When a breaker is cranked into its compartment, the racking screw is pulled backward through the steel block that holds it. Something on the screw's plain 13.92 mm shank must bear on the block's front face, round a 14 mm hole, and take that pull: up to 6 kN if the crank is forced.

It turns with the screw, about 21 turns for each movement, greased. A side plate stands 19 mm from the screw's axis. The screw is put in from the rear during assembly, so this piece can't be part of it. The yearly need is 1,000.

A separate ring, fixed to the shank once the screw is through, does the job. I make it 22 mm across and 16 mm long, turned from free-cutting steel and reamed to 14 mm. Its end face, less the chamfer, leaves about 200 mm² round the hole: 6,000 / 200 = 30 MPa, fair for greased steel that turns slowly. It stays 8 mm clear of the side plate.

A 5 mm spring pin through the middle carries the pull in double shear. It is 20 mm long and so bears on 3 mm of each wall, 5 x 6 = 30 mm², at 200 MPa. The length leaves 5.5 mm of metal between the pin's hole and the loaded face. The pin's ends stay 1 mm below the surface, so nothing catches as it turns. Zinc plating is enough indoors.

The part in CadQuery (millimetres):

```python
"""Screw collar."""

import cadquery as cq

# Round body along Y, with a lead-in at both ends
collar = (
    cq.Workplane("XZ")
    .cylinder(16, 22 / 2)
    .edges("%CIRCLE")
    .chamfer(0.4)
)

# Bore
collar = collar.cut(cq.Workplane("XZ").cylinder(20, 14 / 2))

# Cross hole for the spring pin
result = collar.cut(cq.Workplane("XY").cylinder(24, 5 / 2))
```
